A robot finger's first segment is a bare metal channel, and this part gives it a smooth back that visitors can touch. Datum: the knuckle axis; z along the finger, x toward the palm side.

- The channel is 12 mm wide. Its back face is at x = -6 mm up to z = 18.5 mm; above that it is open between cheeks 8.4 mm apart. The cheeks end in a round of 4.8 mm radius about the middle joint.
- The middle joint is at z = 31 mm. Behind it a 7.5 mm wide eye swings out to x = -7.0 mm.
- Pin heads 4.4 mm across stand 1.2 mm off the cheek at both joints. On the other cheek a clip 4 mm across holds each pin, whose end stands 1.3 mm off. Heads and clips must stay free, so that the pins can be drawn.
- The end segment's shell starts at z = 38.4 mm.
- Neighbouring fingers stand at 18.6 mm pitch, so width is 16 mm at most.
- No working load, only handling and knocks. The surface is painted.
- 600 a year, two to a hand.

With no working load, the shape decides. A shell curved in all directions, with a pocket and a hood, comes straight out of sintered PA12; 600 a year in this length doesn't earn a mould. It is smoothed and painted, then bonded on with a 0.12 mm gap for the glue.

Its width runs from 15.5 mm at the knuckle to 15 mm at the top, which is under the 16 mm limit and leaves 3 mm to the next finger at the knuckles. The side walls are 1.4 to 1.6 mm thick at their widest line. The channel's two square back edges set the skin's size: over them the wall thins to 0.8 mm near z = 29 mm, and sintered PA12 needs about that much to stand handling and knocks. A skin 0.6 mm narrower and 0.3 mm shallower at the back would leave only 0.5 mm there.

The flanks are shaped by the pins. The cover starts at z = 2.6 mm, 0.4 mm clear of the knuckle pin's head. It reaches about 4 mm in front of the axis there and draws back to about 4 mm behind it at the middle joint.

A narrow hood runs on to z = 38 mm, 0.4 mm short of the next shell. Inside it a pocket goes to x = -7.2 mm, so the swinging eye clears by 0.2 mm under a 1.5 mm wall.

An 11.6 mm round makes room for the cheeks' rounded ends. Its centre is at z = 30 mm, which leaves them at least 0.25 mm; with the centre at 29.5 mm, the hood would overlap them by 0.09 mm near z = 34 mm.

The model, in CadQuery:

```python
"""Short finger cover."""

import math
import cadquery as cq

FORK_W = 12
FORK_GAP = 8.4
WEB_X = -6
WEB_SHORT = 12.5
COVER_W, COVER_BACK, COVER_START, HOOD_L, GLUE = 15, -8.9, 2.6, 7, 0.12  # width and back leave 0.8 mm of wall over the channel's back edges
SHORT = 31


def outline(plane, circles):
    """The closed string drawn anticlockwise round circles (x, y, r); r < 0 is a hollow corner, r = 0 a sharp one."""
    pairs = list(zip(circles, circles[1:] + circles[:1]))
    ways = [math.atan2(b[1] - a[1], b[0] - a[0]) + math.asin((a[2] - b[2]) / math.dist(a[:2], b[:2])) for a, b in pairs]

    def touch(c, way):
        return c[0] + c[2] * math.sin(way), c[1] - c[2] * math.cos(way)

    string = plane.moveTo(*touch(circles[0], ways[-1]))
    for k, (a, b) in enumerate(pairs):
        if a[2]:
            sweep_angle = (ways[k] - ways[k - 1]) % math.copysign(math.tau, a[2])
            string = string.threePointArc(touch(a, ways[k - 1] + sweep_angle / 2), touch(a, ways[k]))
        string = string.lineTo(*touch(b, ways[k]))
    return string.close()


def block(x, y, z):
    """A box between two values along x and z, with a width about zero along y."""
    return (
        cq.Workplane("XY", origin=(x[0], 0, z[0]))
        .box(x[1] - x[0], y, z[1] - z[0], centered=(False, True, False))
    )


def between(rows, place):
    """The row at a fractional place in the list, on curves that pass through all rows and never overshoot them."""
    k = min(int(place), len(rows) - 2)
    t, row = place - k, []
    for column in zip(*rows):
        steps = [b - a for a, b in zip(column, column[1:])]
        slopes = [steps[0], *(2 * p * q / (p + q) if p * q > 0 else 0 for p, q in zip(steps, steps[1:])), steps[-1]]
        row.append(column[k] + t * t * (3 - 2 * t) * steps[k] + t * (1 - t) ** 2 * slopes[k] + t * t * (t - 1) * slopes[k + 1])
    return row


def oval(angle, fullness):
    """A point of the unit superellipse: fullness 2 is a circle, 4 nearly a square."""
    c, s = math.cos(math.radians(angle)), math.sin(math.radians(angle))
    reach = (abs(c) ** fullness + abs(s) ** fullness) ** (-1 / fullness)
    return reach * c, reach * s


def skin_point(row, angle):
    z, back, front, half, fullness = row
    c, s = oval(angle, fullness)
    return cq.Vector((back + front + c * (front - back)) / 2, s * half, z)


def through(rings):
    """A smooth solid through closed rings of points."""
    return cq.Solid.makeLoft([
        cq.Wire.assembleEdges([cq.Edge.makeSpline(ring, periodic=True, parameters=list(range(len(ring) + 1)))])
        for ring in rings
    ])


def digit(rows, points=20, steps=2):
    """A finger's skin from rows (z, back, front, half width, fullness)."""
    sections = [between(rows, k / steps) for k in range(steps * (len(rows) - 1) + 1)]
    return through([[skin_point(row, 180 + 360 * k / points) for k in range(points)] for row in sections])


length = SHORT

half, top = COVER_W / 2, length + HOOD_L
rows = [(0, COVER_BACK - 0.2, 8, half + 0.3, 4), (length / 2, COVER_BACK, 8, half + 0.1, 4), (top + 1, COVER_BACK + 0.2, 8, half, 3.6)]

profile = outline(
    cq.Workplane("XZ", origin=(0, COVER_W, 0)),
    [(-12, COVER_START, 0), (2.6, COVER_START + 1.5, 1.5), (0.2, 8, 3.6), (1.6, length - 3, -5.6), (-5, top - 1.5, 1.5), (-12, top, 0)],
).extrude(2 * COVER_W)

# room for the cheeks' rounded ends
cheek_room = (
    cq.Workplane("XZ", origin=(0, FORK_W / 2 + GLUE, length - 1))
    .circle(11.6 / 2)
    .extrude(FORK_W + 2 * GLUE)
)

result = (
    cq.Workplane(obj=digit(rows))
    .intersect(profile)
    .cut(block((WEB_X - GLUE, 10), FORK_W + 2 * GLUE, (0, length - 2)))
    .cut(cheek_room)
    .cut(block((-7.2, 10), FORK_GAP + 0.2, (length - WEB_SHORT, top)))
)
```
